On each side of a hospital robot, a rocking beam carries the drive wheel. This part ties a front caster to that beam. Positions are in mm from the midpoint between the wheels: x outward, y ahead.

- The beam's flat top is 40 wide, centred on x = 148, from y = −40 to 108. M6 screws pass down through it at (140 and 156, ±16); M6 threads lie at (138 and 158, 100).
- The caster's plate, 58 square with M5 holes on a 46 square, hangs at (65, 174), level with the beam's top. Its wheel trails 20.
- Rubber buffers, 20 across with 6 mm long M6 studs, stand on top at (65, 157) and (123, −47).
- A sprung shoe lands on top at (112, 126).
- A fixed 16 mm post stands at (150, 140). The beam rocks 8 degrees each way.
- Loads: 320 N up at the caster, 500 N down on a buffer.
- 600 a year, half of them mirrored for the left side.

Everything meets one level, the beam's top, so a flat plate does the job. With every hole straight through, it can be turned over, and one cut part serves both sides.

It is 8 mm steel S235, laser cut, then drilled and tapped in a jig and zinc plated. The thickness gives the caster's M5 screws and the buffers' M6 studs their threads without nuts.

The arm slants from the beam to the caster, and its neck is 47 mm wide where it leaves the beam. A screw hole leaves 40 mm of that, at most 123 mm from the wheel's contact: 320 × 123 / (40 × 8² / 6) = 92 MPa, under half of yield. The outer edge is cut at a slant too, which leaves 6 mm to the post when the beam is level.

A 24 mm wide lobe carries the rear buffer. The buffer's centre is only 8 mm from the beam's corner, so its 500 N hardly bend the plate. Corners are rounded to 6 mm.

CAD program (build123d, mm):

```python
"""Caster arm. It lies on the beam and reaches in to the front caster. x and y are the robot's; the left one is turned over."""

import math
from build123d import *

def sin(degrees):
    return math.sin(math.radians(degrees))


def cos(degrees):
    return math.cos(math.radians(degrees))


def pair(x, y):
    return [(x, y), (-x, y)]


def four(x, y, about=(0, 0)):
    return [(about[0] + sx * x, about[1] + sy * y) for sy in (1, -1) for sx in (1, -1)]


def shifted(points, by):
    return [(x + by[0], y + by[1]) for x, y in points]


CLEAR = {3: 3.4, 4: 4.5, 5: 5.5, 6: 6.6}  # ISO 273 medium
PLATE_Z = 53
PLATE_T = 5
PLATE_TOP = PLATE_Z + PLATE_T
SHELF_POST_H = 100
SHELF_Z = PLATE_TOP + SHELF_POST_H
CASTER_H = 105
CASTER_PLATE = 58
CASTER_HOLES = four(23, 23)
FRONT_CASTER = (65, 174)
ROCKER_X = 148
PIVOT_Y = 55
PIVOT_Z = 86
ROCK = 8
BEAM_W = 40
BEAM_YS = (-40, 108)
CLAMP_HOLES = four(8, 16)
ARM_T = 8
ARM_TAIL = -30
ARM_WAIST = 80
ARM_KNEE = 164
ARM_SCREWS = pair(10, BEAM_YS[1] - 8)
ARM_LOBE, LOBE_W, LOBE_END = 17, 24, -60  # the lobe carries the rear buffer
ARM_TOP = CASTER_H + ARM_T
BUFFER_D = 20
BUFFER_H = 30
BUFFER_REACH = (SHELF_Z - PIVOT_Z - (ARM_TOP + BUFFER_H - PIVOT_Z) * cos(ROCK)) / sin(ROCK) - BUFFER_D / 2
ARM_BUFFERS = [(FRONT_CASTER[0], PIVOT_Y + BUFFER_REACH), (ROCKER_X - 25, PIVOT_Y - BUFFER_REACH)]  # at the rocker's two ends; they strike the shelf
CUT = Mode.SUBTRACT


def outline(points, plane=Plane.XZ):
    with BuildSketch(plane) as sketch:
        with BuildLine():
            Polyline(*points, close=True)
        make_face()
    return sketch.sketch


def holes(d, at):
    with Locations(*at):
        Circle(d / 2, mode=CUT)


(x, y), half, inner, outer = FRONT_CASTER, CASTER_PLATE / 2 + 2, ROCKER_X - BEAM_W / 2, ROCKER_X + BEAM_W / 2
lobe = inner - ARM_LOBE
plan = outline([(lobe, LOBE_END), (lobe + LOBE_W, LOBE_END), (ROCKER_X, ARM_TAIL), (outer, ARM_TAIL), (outer, BEAM_YS[1]), (x + half, ARM_KNEE),
                (x + half, y + half), (x - half, y + half), (x - half, y - half), (inner, ARM_WAIST), (inner, ARM_LOBE), (lobe, 0)], Plane.XY)
with BuildPart() as arm:
    with BuildSketch() as flat:
        add(plan)
        fillet(flat.vertices(), 6)
        holes(CLEAR[6], shifted(CLAMP_HOLES + ARM_SCREWS, (ROCKER_X, 0)))
        holes(5, shifted(CASTER_HOLES, FRONT_CASTER))
        holes(6, ARM_BUFFERS)
    extrude(amount=ARM_T)

result = arm.part
```
